Background: a channel-shaped guard covers a conveyor's timing belt, but its lower end is open, and fingers could reach the pulley from below. Close it. Datum: pulley axis on the outer face of the motor's plate; x across, y up, z outward, mm.

- Guard: outside x = ±49, outer face at z = 44, lower end at y = −50.
- Plate: lower edge at y = −76; two M4 threads at (±30, −66).
- Pulley: 52 across.
- It must come off without removing the guard.
- Load: a hand or a broom.
- 300 a year.

An angle of 2 mm steel sheet with one bend closes the end. Its foot lies flat on the motor's plate, with 4.5 mm holes for the two M4 screws. The other leg stands out under the guard.

That leg is 98 mm wide and reaches z = 44, flush with the guard on three sides. The guard's bends are rounded to 4 mm outside, where square corners on the leg would stick out by 1.7 mm, so its two outer corners are rounded to 4 mm as well. The foot's two corners get the same radius. Its upper face lies at y = −50.5. The 0.5 mm gap lets both sheets go on without touching, yet no finger fits in. The pulley's rim is 24.5 mm away.

The foot ends 1 mm inside the plate's lower edge. S235 is laser-cut, bent, tumbled to take off sharp edges, and powder-coated.

The model, in FreeCAD:

```python
"""Guard floor. The origin is the brief's datum, but z points the other way: the leg stands out toward -z."""

import math
import FreeCAD as App
import Part
from FreeCAD import Vector


def grid(xs, ys):
    return [(x, y) for x in xs for y in ys]


GUARD_FLOOR_SCREWS = grid((-30, 30), (-66,))
SHEET = 2

# shuts the guard from below; its corners are as round as the guard's bends
line = [(-75, -1), (-51.5, -1), (-51.5, -44)]  # middle of the sheet, as (y, z)
span = (-49, 49)
corner = 2 * SHEET  # radius of the blank's corners
radius = 1.5 * SHEET  # of the bend, at the middle of the sheet

(y0, z0), (y1, _), (_, z1) = line
half = SHEET / 2
cy, cz = y1 - radius, z0 - radius  # centre of the bend


def point(y, z):
    return Vector(span[0], y, z)


def bend(r):
    """A quarter circle from the floor to the leg."""
    mid = r * math.sqrt(0.5)
    return Part.Arc(point(cy, cz + r), point(cy + mid, cz + mid), point(cy + r, cz)).toShape()


outside = [point(y0, z0 + half), point(cy, z0 + half), point(y1 + half, cz), point(y1 + half, z1)]
inside = [point(y0, z0 - half), point(cy, z0 - half), point(y1 - half, cz), point(y1 - half, z1)]
profile = Part.Wire([
    Part.makeLine(outside[0], outside[1]),
    bend(radius + half),
    Part.makeLine(outside[2], outside[3]),
    Part.makeLine(outside[3], inside[3]),
    Part.makeLine(inside[3], inside[2]),
    bend(radius - half),
    Part.makeLine(inside[1], inside[0]),
    Part.makeLine(inside[0], outside[0]),
])
sheet = Part.Face(profile).extrude(Vector(span[1] - span[0], 0, 0))
sheet = sheet.makeFillet(corner, [edge for edge in sheet.Edges if abs(edge.Length - SHEET) < 1e-4])

holes = [Part.makeCylinder(4.5 / 2, SHEET + 2, Vector(x, y, -SHEET - 1)) for x, y in GUARD_FLOOR_SCREWS]

result = sheet.cut(holes)
Part.show(result)
```
